- What it does: closes the front half of a robot's base, between the skirt below and the black top cover, and hides the drive wheels.
- Datum: floor level, midway between the drive wheels; y rearward, z up.
- Outline: corner arcs centred at x = ±138, y = ±162, joined by shallow bows. The skirt's top edge has arc radius 103 at z = 74; the top cover's edge has 89 at z = 191.
- The front panel's lower edge is at z = 128 ahead of y = -238, and rises to 191 at y = -192.
- A matching rear half meets it at y = 0.
- Fixing points: post tops with M4 threads at x = ±62, y = -245, z = 125; the chassis plate at z = 188. On that plate the top cover's round feet, 14 mm across, stay in place at x = ±200, y = -140.
- The tyres' outer faces are at x = ±221.
- It must come off forward, with the top cover in place, for a wheel change. The front panel, or fascia, is taken off before it.
- Knocks from chair legs; wiping.
- 1,000 a year.

A curved, white, visible cover with tabs inside suits injection moulding in ABS, which takes knocks and needs no paint. The wall is 3 mm.

The sides lean in 1 in 10, from 2 mm inside the skirt's edge to flush with the top cover's, which gives the tool ample draft. All tabs sit flush with the upper edge, so the core leaves downward without slides.

Only two screws hold the band, in tabs on the front posts. Farther back, two forked tabs rest on the chassis plate round the top cover's feet. The forks are open to the rear, so once the two screws are out the band slides forward off them.

At y = 0 the wall is thinned to its outer 1.4 mm over the last 6 mm. The rear half slips inside this lap, which keeps the long edges in line without a fastener over the wheel. At axle height the inner face is about 18 mm outside the tyre.

The model, in CadQuery:

```python
"""Front band. Two screws behind the fascia free it. It then slides off forward; with both parts of the band off and the skirt let down, a wheel slides out."""

import math

import cadquery as cq

WALL = 3
SEAM = 0.4
WELL_D = 10  # room for a screw's head
COVER_HOLE = 5.2  # for M4 in the large mouldings, whose shrinkage scatters
CORNER_X, CORNER_Y, END_BOW, SIDE_BOW = 138, 162, 6, 3
BAND_Z, BAND_R, BAND_LEAN = 74.5, 101, 0.1
BAND_TOP = 191
BAND_LAP, BAND_PLAY = 6, 0.2  # the band's two parts meet over the wheels, where the rear one slips inside the front one
FASCIA_Z, FASCIA_Y, FASCIA_RISE, FASCIA_ROUND = 128, -238, 46, 28
CAP_SIDE_SCREW = (200, 140)
PLATE_T = 4
TOP_Z = 184
TOP_TOP = TOP_Z + PLATE_T
BAND_POST = (62, -245)


def both_sides(*spots):
    return [(sx * x, y) for x, y in spots for sx in (1, -1)]


def plan(r, z=0):
    """Four corner arcs of radius r, joined by bows that leave them at the given angles."""
    corners = [
        (CORNER_X, CORNER_Y, SIDE_BOW, 90 - END_BOW),
        (-CORNER_X, CORNER_Y, 90 + END_BOW, 180 - SIDE_BOW),
        (-CORNER_X, -CORNER_Y, 180 + SIDE_BOW, 270 - END_BOW),
        (CORNER_X, -CORNER_Y, 270 + END_BOW, 360 - SIDE_BOW),
    ]

    def on_arc(cx, cy, angle):
        a = math.radians(angle)
        return (cx + r * math.cos(a), cy + r * math.sin(a))

    starts = [on_arc(cx, cy, a0) for cx, cy, a0, a1 in corners]
    outline = cq.Workplane("XY", origin=(0, 0, z)).moveTo(*starts[0])
    for (cx, cy, a0, a1), following in zip(corners, starts[1:] + starts[:1]):
        outline = (
            outline.threePointArc(on_arc(cx, cy, (a0 + a1) / 2), on_arc(cx, cy, a1))
            .tangentArcPoint(following, relative=False)
        )
    return outline.close().val()


FAR = 320  # past every outline


def slab(y0, y1):
    """All that lies between two limits along Y."""
    return (
        cq.Workplane("XY")
        .box(2 * FAR, y1 - y0, FAR, centered=(True, False, False))
        .translate((0, y0, 0))
    )


def band_r(z):
    return BAND_R - (z - BAND_Z) * BAND_LEAN


def band_skin(inset=0):
    outlines = [plan(band_r(z) - inset, z) for z in (BAND_Z, BAND_TOP)]
    return cq.Workplane(obj=cq.Solid.makeLoft(outlines, True))


def below_fascia():
    """All that lies under the line where the white band meets the black cap."""
    return (
        cq.Workplane("YZ", origin=(-FAR, 0, 0))
        .polyline([
            (-FAR, FASCIA_Z),
            (FASCIA_Y, FASCIA_Z),
            (FASCIA_Y + FASCIA_RISE, BAND_TOP),
            (FAR, BAND_TOP),
            (FAR, 0),
            (-FAR, 0),
        ])
        .close()
        .extrude(2 * FAR)
        .edges(cq.selectors.BoxSelector(
            (-1, FASCIA_Y - 1, FASCIA_Z - 1),
            (1, FASCIA_Y + FASCIA_RISE + 1, BAND_TOP + 1),
        ))
        .fillet(FASCIA_ROUND)
    )


def band_room():
    """The inside of the band, with its tabs."""
    x, y = CAP_SIDE_SCREW
    # tabs on the top plate: forks round the cap's wells, open so that each part slides off its own way
    forks = (
        cq.Workplane("XY", origin=(0, 0, TOP_TOP))
        .pushPoints(both_sides((x + 20, -y)))
        .rect(70, 28)
        .extrude(WALL)
        .edges("|Z")
        .fillet(6)
    )
    slots = (
        cq.Workplane("XY", origin=(0, 0, TOP_TOP))
        .pushPoints(both_sides((x, 10 - y)))
        .slot2D(20 + WELL_D + 5.5, WELL_D + 5.5, 90)
        .extrude(WALL)
    )
    # tabs on two posts back the front
    post_tabs = (
        cq.Workplane("XY", origin=(0, 0, FASCIA_Z - WALL))
        .pushPoints(both_sides((BAND_POST[0], BAND_POST[1] - 10)))
        .rect(24, 36)
        .extrude(WALL)
        .edges("|Z")
        .fillet(6)
    )
    post_holes = (
        cq.Workplane("XY", origin=(0, 0, FASCIA_Z - WALL))
        .pushPoints(both_sides(BAND_POST))
        .circle(COVER_HOLE / 2)
        .extrude(WALL)
    )
    return band_skin(WALL).cut(forks.cut(slots)).cut(post_tabs.cut(post_holes))


lap = band_skin((WALL - BAND_PLAY) / 2).intersect(slab(-BAND_LAP - SEAM, SEAM / 2))

result = (
    band_skin()
    .intersect(below_fascia())
    .cut(band_room())
    .intersect(slab(-FAR, -SEAM / 2))
    .cut(lap)
)
```
